A hand-guided screwdriver hangs on an arm that swings about an upright column. This part joins the carriage on the column to the block in which the tool's reach rods slide. Distances count outward from the column's axis, heights from the arm's centre line.

- Carriage: a flat side face with a shoulder at 28 mm, ending at 68 mm; M6 threads at 38 and 58 mm, 20 mm above and 28 mm below the line.
- Block: 84 mm high, from 182 to 262 mm; M6 threads at 197, 222 and 247 mm, 6 mm below the line.
- A hanger ring turns in a slot of the carriage, so within 68 mm nothing may stand higher than 32 mm.
- Worst load: 100 N sideways on the tool at 595 mm, with the block against a stop at 214 mm. The free length may then bend by 1 degree at most.
- It moves with the operator's hand, so keep it light. 12 a year.

Between carriage and block there are 114 mm of free length, and the sideways push bends the beam across its thin direction. The column takes 178 N, so the moment falls from 32 N m at the block to 12 N m at the carriage.

A plate of 6061, 84 mm high like the block and 8 mm thick, bends by 0.6 degrees at 36 MPa. At 6 mm it would be 1.4 degrees. The beam weighs about 0.4 kg.

It is milled from a sawn block, tumbled and anodised. Over the carriage its top drops to 31 mm to pass under the hanger ring. It climbs back to 42 mm at 45 degrees, with a 9 mm radius at the root so that the step starts no crack. Seven plain 6.6 mm holes take the M6 screws.

The part in build123d (millimetres):

```python
"""Beam. The column's axis is at x = 0 and outward is -x; y counts up from the arm's centre line. The carriage lies against z = 0, the block against the other face."""

import math
from collections import defaultdict
from typing import NamedTuple
from build123d import *

DOWN = (0, 0, -1)
CLEARANCE = {4: 4.5, 5: 5.5, 6: 6.6, 8: 9, 10: 11, 12: 13.5}


class Bore(NamedTuple):
    """A hole from its mouth inward. kind: cut (by an earlier step), drill, tap or ream; sink, far_sink: 90 degree mouths; seat: a wider first step."""

    at: tuple
    along: tuple
    d: float
    depth: float
    kind: str = "drill"
    sink: float = 0
    seat: tuple = ()
    blind: bool = False
    pitch: float = 0
    far_sink: float = 0


def level(points, z):
    return [(x, y, z) for x, y in points]


def corners(dx, dy, x=0, y=0):
    return [(x + i * dx / 2, y + j * dy / 2) for i in (-1, 1) for j in (-1, 1)]


def drilled(d, points, depth, along=DOWN, **more):
    return [Bore(p, along, d, depth, **more) for p in points]


def clear(size, points, depth, along=DOWN, **more):
    return drilled(CLEARANCE[size], points, depth, along, **more)


BUSH_L = 112
BUSH_FLANGE_T = 8
CARRIAGE_Z = 1236
CARRIAGE_FRONT = -68
ARM_Z, BEAM_H, BEAM_T, BEAM_FRONT, BEAM_REAR = 1289, 84, 8, -262, -28
BEAM_BOLTS = corners(20, 48, -48, -4)
SWIVEL_W = 10
SPACER_T = 5
SWIVEL_Z = CARRIAGE_Z + BUSH_L - BUSH_FLANGE_T - SPACER_T - SWIVEL_W / 2
SWIVEL_SLOT = [SWIVEL_Z + s * (SWIVEL_W / 2 + SPACER_T) for s in (-1, 1)]
HANGER_BLEND = 9
BLOCK_BOLTS = (15, 40, 65)
RODS_UP = -6
BEAM_HOLES = clear(6, level(BEAM_BOLTS + [(BEAM_FRONT + x, RODS_UP) for x in BLOCK_BOLTS], BEAM_T), BEAM_T)
ON_END = (Align.CENTER, Align.CENTER, Align.MIN)
CUT = Mode.SUBTRACT


def drill(holes):
    """Cuts the holes, like ones together."""
    patterns = defaultdict(list)
    for hole in holes:
        patterns[hole._replace(at=(), along=())].append(Plane(hole.at, z_dir=hole.along))
    for hole, mouths in patterns.items():
        with Locations(*mouths):
            Cylinder(hole.d / 2, hole.depth, align=ON_END, mode=CUT)
            if hole.kind == "tap" and hole.blind:
                Cylinder(tap_drill(hole) / 2, hole.depth + 3 * hole.pitch, align=ON_END, mode=CUT)
            if hole.sink:
                Cone(hole.sink / 2, hole.d / 2, (hole.sink - hole.d) / 2, align=ON_END, mode=CUT)
            if hole.far_sink:
                cone = (hole.far_sink - hole.d) / 2
                with Locations((0, 0, hole.depth - cone)):
                    Cone(hole.d / 2, hole.far_sink / 2, cone, align=ON_END, mode=CUT)
            if hole.seat:
                Cylinder(hole.seat[0] / 2, hole.seat[1], align=ON_END, mode=CUT)


def tap_drill(hole):
    return math.ceil(10 * (hole.d - hole.pitch) - 1e-6) / 10


top, heel = BEAM_H / 2, SWIVEL_SLOT[0] - ARM_Z  # the hanger ring passes over its heel
with BuildPart() as piece:
    with BuildSketch() as outline:
        Polygon((BEAM_FRONT, -top), (BEAM_REAR, -top), (BEAM_REAR, heel), (CARRIAGE_FRONT, heel), (CARRIAGE_FRONT + heel - top, top), (BEAM_FRONT, top),
                align=None)
        root, *outer = outline.vertices().sort_by_distance((CARRIAGE_FRONT, heel))
        fillet(outer, 2)
        fillet(outline.vertices().sort_by_distance(root)[0], HANGER_BLEND)
    extrude(amount=BEAM_T)
    drill(BEAM_HOLES)

result = piece.part
```
